We need a deck that carries the controller on top of a walking robot. The board is an Arduino Uno, 68.58 x 53.34 x 1.6 mm, centred over the deck. From its corner, x along the long side, its 3.2 mm holes are at (13.97, 2.54), (15.24, 50.8), (66.04, 35.56) and (66.04, 7.62). Its socket rows run along y = 2.54 and 50.8, with solder tails 1.4 mm below the board.

The deck rests on six spacers, 6.35 mm across, 25 mm from the centre, at 30, 90, 150, 210, 270 and 330 degrees from the board's long direction. No. 4-40 screws (2.84 mm) with heads 1.8 mm high enter them from above, under the board. Students push a second board into the sockets and pull it off by hand. Screw heads on the servo horns turn 7.6 mm below the deck. Twelve servo leads come out from under the deck on both sides of the spacer at 270 degrees and rise past its edge there to the second board. Yearly need: 30.

The board must sit above six screw heads and take the push and pull of a plug-in board. A 3 mm PLA plate with printed posts does this in one piece. It is printed posts up, with support only in the six recesses below. These are 0.8 mm deep and locate the spacers.

Heads of 1.8 mm and solder tails of 1.4 mm add up to 3.2 mm, so the posts are 3.6 mm high. Three 5 mm posts take 2.2 mm tapping screws in 1.8 mm pilots. They stand round the middle of the sockets, where an even pull comes. The fourth hole lies 37 mm from the centre, off the plate's edge, so the three screws also take a pull at that corner. Two 4.2 mm rests take the push; they lie 4 mm inside the socket rows and about 1 mm clear of the solder pads.

Three 3 mm pins, 0.2 mm off two edges, place the board while its screws go in. The plate's edge scallops in to 36 mm from the centre, and the furthest post reaches 35.5 mm. One pin reaches 37.8 mm, but it stands on a lobe.

CAD program (build123d, mm):

```python
"""Upper base. Origin at the centre of the deck's underside, z up; the board's long side is turned 240 degrees from x."""

from build123d import *

LEGS = 6
HIP_R = 33.5  # body centre to hip axis
BODY_HOLE = 3.4  # left as printed
TAP_PILOT = 1.8
LEAD_IN, EDGE_BREAK = 0.5, 0.3
PUSH_FIT = 0.1  # each side, where a print is placed by what it is pushed over
PLATE_T = 3
UPPER_TIP, UPPER_WAIST, LOBE_HALF = 11, 36, 11.5
SPACER_R = 25
SPACER_D = 6.35
SPACER_SEAT = 0.8
POST_H, POST_D, REST_D = 3.6, 5, 4.2
RESTS = [(42, 46.8), (42, 6.5)]  # under the controller, just inside its sockets and clear of their solder joints
GUIDE_D, GUIDE_PLAY = 3, 0.2  # three pins at the controller's edges y = 0 and x = 0 place it for its screws
GUIDE_OUT = GUIDE_D / 2 + GUIDE_PLAY
GUIDES = [(20, -GUIDE_OUT), (54, -GUIDE_OUT), (-GUIDE_OUT, 22)]
BOARD_L = 68.58
BOARD_W = 53.34
BOARD_T = 1.6
BOARD_TURN = 240
BOARD_HOLES = [(13.97, 2.54), (15.24, 50.8), (66.04, 35.56), (66.04, 7.62)]
SCREWED_HOLES = BOARD_HOLES[:3]
ON_FLOOR = (Align.CENTER, Align.CENTER, Align.MIN)
HANGING = (Align.CENTER, Align.CENTER, Align.MAX)
BOARD_PLACE = Rot(0, 0, BOARD_TURN) * Pos(-BOARD_L / 2, -BOARD_W / 2)


def mirrored(points):
    """A whole outline from its upper or lower half."""
    return [*points, *[(x, -y) for x, y in reversed(points) if y]]


def lobed_outline(lobe, waist):
    """Six lobes over the hips, joined by scallops that reach in to the waist radius."""
    step = 360 / LEGS
    corners = [Vector(HIP_R + x, y) for x, y in lobe]
    with BuildSketch() as outline:
        with BuildLine():
            for k in range(LEGS):
                Polyline(*[c.rotate(Axis.Z, k * step) for c in corners])
                ThreePointArc(corners[-1].rotate(Axis.Z, k * step), Vector(waist, 0).rotate(Axis.Z, (k + 0.5) * step), corners[0].rotate(Axis.Z, (k + 1) * step))
        make_face()
    return outline.sketch


def spacer_seats():
    """Six recesses that place the spacers, from a plate's face at z = 0 downward, with their screw holes."""
    with BuildPart() as seats:
        with PolarLocations(SPACER_R, LEGS, 180 / LEGS):
            Cylinder(SPACER_D / 2 + PUSH_FIT, SPACER_SEAT, align=HANGING)
            Cone(SPACER_D / 2 + PUSH_FIT, SPACER_D / 2 + PUSH_FIT + EDGE_BREAK, EDGE_BREAK, align=HANGING)
            Cylinder(BODY_HOLE / 2, PLATE_T, align=HANGING)
    return seats.part


with BuildPart() as base:
    extrude(lobed_outline(mirrored([(UPPER_TIP, -LOBE_HALF)]), UPPER_WAIST), amount=PLATE_T, dir=(0, 0, 1))
    fillet(base.edges().filter_by(Axis.Z), 0.5)
    posts = [BOARD_PLACE * Pos(x, y, PLATE_T) for x, y in SCREWED_HOLES]
    with Locations(*posts):  # take the controller's screws
        Cylinder(POST_D / 2, POST_H, align=ON_FLOOR)
    with Locations(*[BOARD_PLACE * Pos(x, y, PLATE_T) for x, y in RESTS]):
        Cylinder(REST_D / 2, POST_H, align=ON_FLOOR)
    with Locations(*[BOARD_PLACE * Pos(x, y, PLATE_T) for x, y in GUIDES]):
        Cylinder(GUIDE_D / 2, POST_H + BOARD_T, align=ON_FLOOR)
    chamfer(base.edges().group_by(Axis.Z)[-1], LEAD_IN)
    with Locations(*posts):
        Hole(TAP_PILOT / 2)
    add(spacer_seats(), rotation=(180, 0, 0), mode=Mode.SUBTRACT)

result = base.part
```
